This housing holds a quadcopter's flight controller and radio receiver, and ties two side plates to the middle plate it stands on. Heights are from that plate, y aft from the craft's centre. Thread-forming 2 mm screws come up at x 0, y -15 and 16. The side plates' inner faces are at x ±20.5, with screws at y 14 and -7.5, 2.8 mm up, and y -18.6, 11.9 mm up. The 36 mm square controller has holes on 30.5 mm, centred at y 2, and a 4 x 12 mm pin header below it at x 11.5, y -3, which passes through a window in the plate to a socket beneath and sets its underside at 7.8 mm. Its sockets face -x at y 0 and 10.2; the receiver, 18 x 22 x 4 mm, lies beneath, and its aerial leads leave aft. Room: y -25 to 26, 15.5 mm high, but 14.3 mm at y -10 to 10, where the battery strap crosses above. The upper body loads it with up to 15 N. Yearly: 5,000.

Bosses, walls and openings at several heights make this a moulding, and 5,000 a year carries the tool. ABS keeps its size and does not screen the radio. The tray is 41 x 43 mm and 14.1 mm high, with 1.5 mm walls and floor.

- Its flanks touch both side plates. Inner blocks and thick front corners give the side screws depth, and six screws share 15 N at 2.5 N each.
- Four bosses carry the controller 6.3 mm above the floor, over the 4 mm receiver.
- The header's opening is 4.4 x 12.4 mm below and flares upward, so it guides the pins to a socket that nobody can see.
- The socket openings run up to the rim, so the board drops straight in.
- The rear notch for the aerial leads is 18 mm wide at its sill. Its flanks lean 3 degrees, where the mould's halves shut on each other.

The model, in FreeCAD:

```python
"""Controller tray. The top of the middle plate, on which it stands, is at z 44.5; +x is the craft's left side."""

import math
import FreeCAD as App
import Part
from FreeCAD import Vector

MID_Z, MID_T = 42.5, 2
MID_TOP = MID_Z + MID_T
SIDE_X = 20.5
DRAFT, MOULDED_PLAY = 0.7, 0.2
SHUT_OFF = 3  # the lean of the rear notch's flanks, where the mould's halves shut on each other
PILOT = 1.6
TRAY_SCREWS = [(0, -15), (0, 16)]
TRAY_SIDE_SCREWS = [(14, 47.3), (-7.5, 47.3), (-18.6, 56.4)]
CORNERS = [(1, -1), (-1, -1), (-1, 1), (1, 1)]  # front left, front right, rear right, rear left
HEADER_PITCH = 2
FC_Y = 2
FC_Z = 52.3
FC_PITCH = 30.5
USB_Y, PORT_Y = 0, 10.2
STACK_AT = (11.5, -3)  # the flight controller's pin header plugs straight down into a socket under the middle plate
STACK = ["PULSE_2", "PULSE_1", "+5V", "SERIAL", "BUZZER", "GND", "VSENSE", "TAIL", "LEFT", "RIGHT", "PULSE_3", "PULSE_4"]
TRAY_FRONT, TRAY_REAR, TRAY_TOP, TRAY_NOTCH_W, WALL = -21, 22, 58.6, 18, 1.5
BOSS_D = 4.4


def whole(half):
    """A full outline from its half on +x."""
    return [*half, *((-p[0], *p[1:]) for p in reversed(half))]


def outline(corners, z):
    """A closed wire at height z through corners (x, y, radius)."""
    points, runs = [Vector(x, y, z) for x, y, r in corners], []
    for k, (p, corner) in enumerate(zip(points, corners)):
        a = (points[k - 1] - p).normalize()
        b = (points[(k + 1) % len(points)] - p).normalize()
        half, r = math.acos(max(-1, min(1, a.dot(b)))) / 2, corner[2]
        middle = (a + b).normalize()
        runs.append((p + a * (r / math.tan(half)), p + middle * (r * (1 / math.sin(half) - 1)), p + b * (r / math.tan(half))))
    edges = []
    for run, following in zip(runs, runs[1:] + runs[:1]):
        edges.append(Part.Arc(*run).toShape())
        edges.append(Part.makeLine(run[-1], following[0]))
    return Part.Wire(edges)


def prism(points, direction):
    """A polygon through points, extruded along direction."""
    return Part.Face(Part.makePolygon([*points, points[0]])).extrude(direction)


def patch(x0, x1, y0, y1, z):
    return Part.makePolygon([Vector(x0, y0, z), Vector(x1, y0, z), Vector(x1, y1, z), Vector(x0, y1, z), Vector(x0, y0, z)])


def drafted_block(x0, x1, y0, y1, z, height, taper):
    """A block that stands on z and narrows upwards by taper degrees on each side."""
    d = height * math.tan(math.radians(taper))
    return Part.makeLoft([patch(x0, x1, y0, y1, z), patch(x0 + d, x1 - d, y0 + d, y1 - d, z + height)], True, True)


def drafted_pins(points, d, z, height, direction=1):
    """Round pins from z, up or down, that narrow towards their ends."""
    end = d / 2 - height * math.tan(math.radians(DRAFT))
    return [Part.makeCone(d / 2, end, height, Vector(x, y, z), Vector(0, 0, direction)) for x, y in points]


FC_HOLES = [(x * FC_PITCH / 2, FC_Y + y * FC_PITCH / 2) for x, y in CORNERS]
STACK_W, STACK_L = 2 * HEADER_PITCH, len(STACK) / 2 * HEADER_PITCH


def stack_block(z, height, taper, more=0.0):
    x, y = STACK_AT
    return drafted_block(x - STACK_W / 2 - more, x + STACK_W / 2 + more, y - STACK_L / 2 - more, y + STACK_L / 2 + more, z, height, taper)


def lead_notch(width, depth, floor):
    """The room of a notch in a wall's rim. Its floor lies at the point floor, and it runs out along +y."""
    flank = [(width / 2, 0), (width / 2 + depth * math.tan(math.radians(SHUT_OFF)), depth)]
    return prism([floor + Vector(x, 0, z) for x, z in whole(flank)], Vector(0, 20, 0))


def tray_notch():
    """For the aerial leads."""
    sill = MID_TOP + WALL + 1
    return lead_notch(TRAY_NOTCH_W, TRAY_TOP - sill, Vector(0, TRAY_REAR - WALL - 0.5, sill))


def pocket_outline(z, inset=0.0):
    """The tray's inside at height z, drawn in by inset."""
    front, step, rear = TRAY_FRONT + WALL + inset, -16.5 + inset, TRAY_REAR - WALL - inset
    inner, outer = 15.9 - inset, SIDE_X - WALL - inset
    return outline(whole([(inner, front, 0.5 - inset), (inner, step, 0.5 + inset), (outer, step, 0.5 - inset), (outer, rear, 1 - inset)]), z)


height, floor = TRAY_TOP - MID_TOP, MID_TOP + WALL
side_profile = [(TRAY_FRONT + 0.2, MID_TOP), (TRAY_REAR - 0.2, MID_TOP), (TRAY_REAR, TRAY_TOP), (TRAY_FRONT, TRAY_TOP)]
part = prism([Vector(-SIDE_X, y, z) for y, z in side_profile], Vector(2 * SIDE_X, 0, 0))
inset = (height - WALL) * math.tan(math.radians(DRAFT))
part = part.cut(Part.makeLoft([pocket_outline(TRAY_TOP), pocket_outline(floor, inset)], True, True))

bosses = []
for y, z in TRAY_SIDE_SCREWS[:2]:
    for side in (1, -1):
        x0, x1 = sorted((side * 15.6, side * (SIDE_X - 0.5)))
        bosses.append(drafted_block(x0, x1, y - 2, y + 2, floor - 0.1, z + 2.1 - floor, 1))
bosses += drafted_pins(FC_HOLES, BOSS_D, floor - 0.1, FC_Z - floor + 0.1)
bosses += drafted_pins(TRAY_SCREWS, BOSS_D, floor - 0.1, 3)
part = part.multiFuse(bosses).removeSplitter()

cuts = drafted_pins(FC_HOLES, PILOT + 0.06, FC_Z, 5.6, -1)
cuts += [Part.makeCylinder(PILOT / 2, 5, Vector(x, y, MID_TOP)) for x, y in TRAY_SCREWS]
cuts.append(stack_block(MID_TOP, WALL, -20, MOULDED_PLAY))  # it leads the stacking header to its socket
for y in (USB_Y, PORT_Y):
    opening = [(y - 4.3, FC_Z + 0.9), (y + 4.3, FC_Z + 0.9), (y + 4.45, TRAY_TOP + 1), (y - 4.45, TRAY_TOP + 1)]
    cuts.append(prism([Vector(-SIDE_X, v, w) for v, w in opening], Vector(WALL + 0.5, 0, 0)))
cuts.append(tray_notch())
for side in (1, -1):
    for y, z in TRAY_SIDE_SCREWS:
        cuts.append(Part.makeCylinder(PILOT / 2, 5.2, Vector(side * SIDE_X, y, z), Vector(-side, 0, 0)))
for tool in cuts:
    part = part.cut(tool)

result = part.removeSplitter()
Part.show(result)
```
